A small survey boat carries a satellite receiver on a short mast. I need the bracket that holds the mast to the front cross beam; one per boat, 100 a year.

Use the mast's axis and the beam's mid height as datum. The beam's front face lies 12.5 mm behind the axis at mid height and leans aft 0.6 degrees toward its top, as moulded. It is 20 mm high, with its top edge rounded 2.5 mm, and two M5 threads sit in a metal bar behind its 3.3 mm plastic wall, 14 mm either side of the axis at mid height. The deck is 10 mm below mid height, but from 5 mm behind the axis it rounds over forward, with a 14 mm radius, into a slope that falls at 48 degrees. On top, the mast's stud screws in: M10, 16 mm long, under a hexagon 22 across flats.

Somebody will catch the mast. Allow 30 N sideways, 276 mm above the screws. The bracket is in spray and sun, and people's hands pass close to it.

The load is 30 x 0.276 = 8.3 N m. Pushed aft, the foot bears on the beam where the rounding begins, 7.5 mm above the screws, so each screw sees about 550 N. Pushed across the boat, it loads the screws, 28 mm apart, with about 300 N each in shear. Both are little for an M5. Aluminium 6061-T6 holds the M10 thread well, and at 100 a year a block milled in a few set-ups beats any mould. It is anodised against spray.

The block is 19 mm high, which leaves 0.5 mm over the deck's flat part and gives the flat back 17 mm of the beam's height to bear on. The back is square to the top, so on the leaning face the mast leans aft 0.6 degrees, 3 mm at its top: little beside the boat's own pitching. It is 42 mm wide and reaches 18 mm ahead of the axis.

The M10 thread runs right through. The two screws come from the front in 9.5 mm counterbores that pass either side of it, with 4.2 mm of metal between. Their heads seat 10.9 mm from the beam, so an M5 x 25 reaches well into the bar. The front corners have a 14 mm radius and the top edge 3 mm, for the hands. The lower edge stands up to 19 mm clear of the falling deck, and the counterbores break through the round corners at angles down to 33 degrees at their outer sides. Left sharp, both could cut a hand, so the mouths are rounded 0.5 mm, and so is the lower edge except where it lies against the beam.

CAD program (build123d, mm):

```python
"""Mast foot. The mast's axis is z, the top face z = 0; the flat back lies on the front beam."""

from build123d import *

BEAM_X = (395, 889)
BAR_W = 19
FOOT_SCREW_Y = 14
CLEAR = {3: 3.4, 4: 4.5, 5: 5.5}  # clearance holes
MAST_X = 373
ADAPTER_THREAD = 10
FOOT_W, FOOT_NOSE, FOOT_H, FOOT_CORNER, FOOT_EDGE_R = 42, 18, 19, 14, 3
FOOT_SEAT_X, FOOT_CBORE_D = 1.5, 9.5
FOOT_BREAK_R = 0.5  # on the lower edge and the counterbores' mouths, for the hands
BAR_FACE = BAR_W / 2 + 0.05  # from the beam's middle to its leaning front face, 5 mm below mid height
FOOT_BACK = BEAM_X[0] - BAR_FACE - 0.02 - MAST_X
FORWARD = Rot(0, -90, 0)
SIDES = (-1, 1)


def outline(*corners):
    """A polygon through (u, v) or (u, v, radius) corners."""
    with BuildSketch() as sketch:
        Polygon(*[c[:2] for c in corners], align=None)
        for corner in corners:
            if len(corner) > 2:
                fillet(sketch.vertices().sort_by_distance((*corner[:2], 0))[0], corner[2])
    return sketch.sketch


def foot_outline():
    w = FOOT_W / 2
    return outline((FOOT_BACK, -w), (FOOT_BACK, w), (-FOOT_NOSE, w, FOOT_CORNER), (-FOOT_NOSE, -w, FOOT_CORNER))


with BuildPart() as foot:
    with BuildSketch():
        add(foot_outline())
    extrude(amount=-FOOT_H)
    fillet([e for e in foot.edges().group_by(Axis.Z)[-1] if e.center().X < FOOT_BACK - 1], FOOT_EDGE_R)
    fillet([e for e in foot.edges().group_by(Axis.Z)[0] if e.center().X < FOOT_BACK - 1], FOOT_BREAK_R)
    Hole(ADAPTER_THREAD / 2, FOOT_H)  # M10
    with Locations(*[Pos(-FOOT_NOSE, s * FOOT_SCREW_Y, -FOOT_H / 2) * FORWARD for s in SIDES]):
        CounterBoreHole(CLEAR[5] / 2, FOOT_CBORE_D / 2, FOOT_NOSE + FOOT_SEAT_X, FOOT_NOSE + FOOT_BACK)
    mouths = [e for e in foot.edges() if e.geom_type != GeomType.LINE and e.center().X < 0 and 1 - FOOT_H < e.center().Z < -FOOT_EDGE_R - 1]
    fillet(mouths, FOOT_BREAK_R)

result = foot.part
```
